A visor door on a laboratory instrument swings up 23° on two side arms, 600 of which are needed a year. Along the arm from its pivot, a bush of 11.9 mm, lie a spring post with an M4 thread at 65 mm, a switch magnet of 6 x 3 mm at 175 mm, a 6 mm lock pin at 215 mm, and the door's acrylic cheek with M4 screws at 254 mm, 18 mm above and below the line, and at 288 mm on it. One arm also carries the wires of the door's lamps, on three tie mounts whose M3 screws have their threads in the arm, on the line at 32, 115 and 196 mm. When open, the arm rests on a 10 mm stop pin 200 mm out and 18 mm off its centreline; wall and cheek are 8 mm apart, and the arm must not rub on the wall. Someone may pull the locked door with 100 N at its grip, 405 mm from the pivot, and one arm may have to take it all.

The worst case is the pull on the locked door. At the lock pin the moment is 100 x (405 - 215) = 19,000 N mm. A strip 4 mm thick and 26 mm deep, less an 8 mm hole, has a section modulus of 437 mm³, so the stress is 43 MPa, far below the yield of stainless 304.

The arm is flat, so laser cutting forms it and no bend is needed. Its 4 mm thickness lies against the cheek and leaves 4 mm to the wall. It also gives the M4 screws a thread in the arm itself, without nuts in the gap.

The 26 mm depth puts the edge 13 mm from the centreline, exactly where the stop pin touches it. The front end widens round the three cheek screws with 10 mm radii. The lock's 8 mm hole gives its pin 1 mm all round, so it enters even if the door sits slightly off. The outline is symmetrical about its line, and the same arm fits either side.

CAD program (CadQuery, mm):

```python
"""Door arm, drawn in the instrument's coordinates: the pivot lies at x 80, z 168, and the arm runs toward +x."""

import cadquery as cq

PIVOT = (80, 168)
ARM_T = 4
ARM_W = 26
ARM_SCREWS = [(334, 150), (334, 186), (368, 168)]
LOCK_X = 295
REED_X = 255
SPRING_LOW = (145, 168)
LOCK_PIN = 6
ARM_TIES = (276, 195, 112)

head = cq.Workplane("XZ").polyline(ARM_SCREWS).close().offset2D(10).extrude(ARM_T)

arm = (
    cq.Workplane("XZ")
    .moveTo(PIVOT[0], PIVOT[1] - ARM_W / 2)
    .lineTo(ARM_SCREWS[0][0], PIVOT[1] - ARM_W / 2)
    .lineTo(ARM_SCREWS[0][0], PIVOT[1] + ARM_W / 2)
    .lineTo(PIVOT[0], PIVOT[1] + ARM_W / 2)
    .threePointArc((PIVOT[0] - ARM_W / 2, PIVOT[1]), (PIVOT[0], PIVOT[1] - ARM_W / 2))
    .close()
    .extrude(ARM_T)
    .union(head)
)

holes = (
    cq.Workplane("XZ")
    .pushPoints([PIVOT])
    .circle(6)
    .pushPoints([(LOCK_X, PIVOT[1])])
    .circle(LOCK_PIN / 2 + 1)
    .pushPoints([(REED_X, PIVOT[1])])
    .circle(3.1)
    .pushPoints([*ARM_SCREWS, SPRING_LOW])
    .circle(2)
    .pushPoints([(x, PIVOT[1]) for x in ARM_TIES])
    .circle(1.5)
    .extrude(ARM_T)
)

result = arm.cut(holes)
```
